This cross-piece hangs a robot gripper's spine from its wrist adapter. Ten are needed a year. Datum: centre of the top face, x forward, y across.

- Adapter above: M6 screws from below at (±16, 0), M4 at (21, ±12), and 4 mm dowels fixed in the adapter at (±6, 0).
- Side plates: 52 mm deep, inner faces 86 mm apart. Each has a round-ended slot 7 mm wide, 47 mm long and 1 mm deep, centred 6 mm below the datum, with M4 screws at x −20, 0 and 20.
- The slots, not the plate's shoulders, must locate it.
- A 12 mm driver must pass on each side to reach the wrist screws. Its axis crosses the top face at (−12.3, ±14.1) and leans 30° backward going down.
- Load: the whole hand, 23 N m in a hard stop.
- Keep it light: it counts against the wrist's limit.

The whole hand hangs from this piece, and it needs threads in both ends, so it is milled from 12 mm aluminium 6061-T6.

Its body is 85.8 mm wide, which leaves 0.1 mm at each shoulder. Tenons 6.97 mm thick reach into the side plates' slots and locate it. Three M4 threads, 9.5 mm deep, enter each tenon.

Two notches, 14 mm wide, run in from the rear edge to 4 mm behind the centre. They pass the leaning driver and still leave 7.1 mm from the centreline to each notch, enough for a 10 mm M6 head between them.

To save mass, two 42 × 8 mm pockets are cut 9 mm deep from below, leaving a 3 mm skin. They lie outboard of the adapter's screws, so the clamped middle keeps its full thickness. The dowel holes are reamed 4.02 mm to slip over the fixed dowels.

CAD program (FreeCAD, mm):

```python
"""Top plate. The origin is the centre of the underside, z up; the brief's datum, on the top face, is at z = 12."""

import math
import FreeCAD as App
import Part
from FreeCAD import Vector

PITCH = {2: 0.4, 2.5: 0.45, 3: 0.5, 4: 0.7, 5: 0.8, 6: 1, 16: 1.5}
TAP_DRILL = {2: 1.6, 2.5: 2.05, 3: 2.5, 4: 3.3, 5: 4.2, 6: 5}
CLEAR = {2: 2.4, 2.5: 2.9, 3: 3.4, 4: 4.5, 5: 5.5, 6: 6.6}
RUN_OUT = 2.5  # pitches of drilled hole under a blind thread
POINT = 140  # angle of the drills' points
LEAD_IN = 0.3
EASY = 0.02
SPINE_W = 52
SPINE_GAP = 86
END_SCREW_X = (-20, 0, 20)
TOP_T = 12
TOP_POCKET = {"w": 42, "l": 8, "y": 27, "depth": 9, "r": 3.5}
DRIVER_WAY, DRIVER_WAY_X = 14, -11  # notches that pass the front wrist screws and a 1/4 inch bit socket
TOP_TAP = 9.5
MORTISE_W, MORTISE, TENON_PLAY, SHOULDER_GAP = 7, 1, 0.03, 0.1  # the tenons bottom in the side plates' slots
OVER_SHOULDERS, OVER_TENONS = SPINE_GAP - 2 * SHOULDER_GAP, SPINE_GAP + 2 * MORTISE
WRIST_PCD = 40
ADAPTER_M6, ADAPTER_M4 = ((-16, 0), (16, 0)), ((21, -12), (21, 12))
ADAPTER_PINS = ((-6, 0), (6, 0))
ADAPTER_PIN = 4
DOWN = Vector(0, 0, -1)
SIDES = (-1, 1)


def lead_in(d, at, way=DOWN):
    return Part.makeCone(d / 2 + LEAD_IN, d / 2, LEAD_IN, at, way)


def through(d, depth, at, way=DOWN):
    return Part.makeCylinder(d / 2, depth, at, way)


def drilled(d, depth, at, way=DOWN):
    point = Part.makeCone(d / 2, 0, d / 2 / math.tan(math.radians(POINT / 2)), at + way * depth, way)
    return through(d, depth, at, way).fuse(point)


def tapped(m, depth, at, way=DOWN):
    return drilled(TAP_DRILL[m], depth + RUN_OUT * PITCH[m], at, way).fuse(through(m, depth, at, way))


def corners(x, y):
    return [(a * x, b * y) for a, b in ((-1, -1), (1, -1), (1, 1), (-1, 1))]


def slot(span, width):
    """A face in XY, centred on the origin, with span between the centres of its ends."""
    x, r = span / 2, width / 2
    return Part.Face(Part.Wire([
        Part.LineSegment(Vector(-x, -r, 0), Vector(x, -r, 0)).toShape(),
        Part.Arc(Vector(x, -r, 0), Vector(x + r, 0, 0), Vector(x, r, 0)).toShape(),
        Part.LineSegment(Vector(x, r, 0), Vector(-x, r, 0)).toShape(),
        Part.Arc(Vector(-x, r, 0), Vector(-x - r, 0, 0), Vector(-x, -r, 0)).toShape(),
    ]))


TOP_SPAN = END_SCREW_X[-1] - END_SCREW_X[0]
WRIST_BOLTS = corners(*2 * [WRIST_PCD / 2 * math.cos(math.radians(45))])


def tenons(span):
    """One on each side of the middle plane, round the screws."""
    tenon = slot(span, MORTISE_W - TENON_PLAY)
    tenon.Placement = App.Placement(Vector(0, OVER_TENONS / 2, TOP_T / 2), App.Rotation(Vector(1, 0, 0), 90))
    return tenon.extrude(Vector(0, -OVER_TENONS, 0))  # one bar, right through the plate


def pocket(y):
    w, l, depth = TOP_POCKET["w"], TOP_POCKET["l"], TOP_POCKET["depth"]
    box = Part.makeBox(w, l, depth, Vector(-w / 2, y - l / 2, 0))
    return box.makeFillet(TOP_POCKET["r"], [e for e in box.Edges if e.BoundBox.ZLength > depth / 2])


plate = Part.makeBox(SPINE_W, OVER_SHOULDERS, TOP_T, Vector(-SPINE_W / 2, -OVER_SHOULDERS / 2, 0))
plate = plate.fuse(tenons(TOP_SPAN)).removeSplitter()

cuts = []
for x, y in WRIST_BOLTS:
    if x > 0:
        notch = slot(SPINE_W, DRIVER_WAY).extrude(Vector(0, 0, TOP_T + 2))
        cuts.append(notch.translated(Vector(DRIVER_WAY_X - SPINE_W / 2, y, -1)))
for s in SIDES:
    cuts.append(pocket(s * TOP_POCKET["y"]))
for places, m in ((ADAPTER_M6, 6), (ADAPTER_M4, 4)):
    for x, y in places:
        cuts.append(through(CLEAR[m], TOP_T, Vector(x, y, TOP_T)))
for x, y in ADAPTER_PINS:
    cuts.append(through(ADAPTER_PIN + EASY, TOP_T, Vector(x, y, TOP_T)))
    cuts.append(lead_in(ADAPTER_PIN + EASY, Vector(x, y, TOP_T)))
for x in END_SCREW_X:
    for s in SIDES:
        cuts.append(tapped(4, TOP_TAP, Vector(x, s * OVER_TENONS / 2, TOP_T / 2), Vector(0, -s, 0)))

for tool in cuts:
    plate = plate.cut(tool)

result = plate.removeSplitter()
Part.show(result)
```
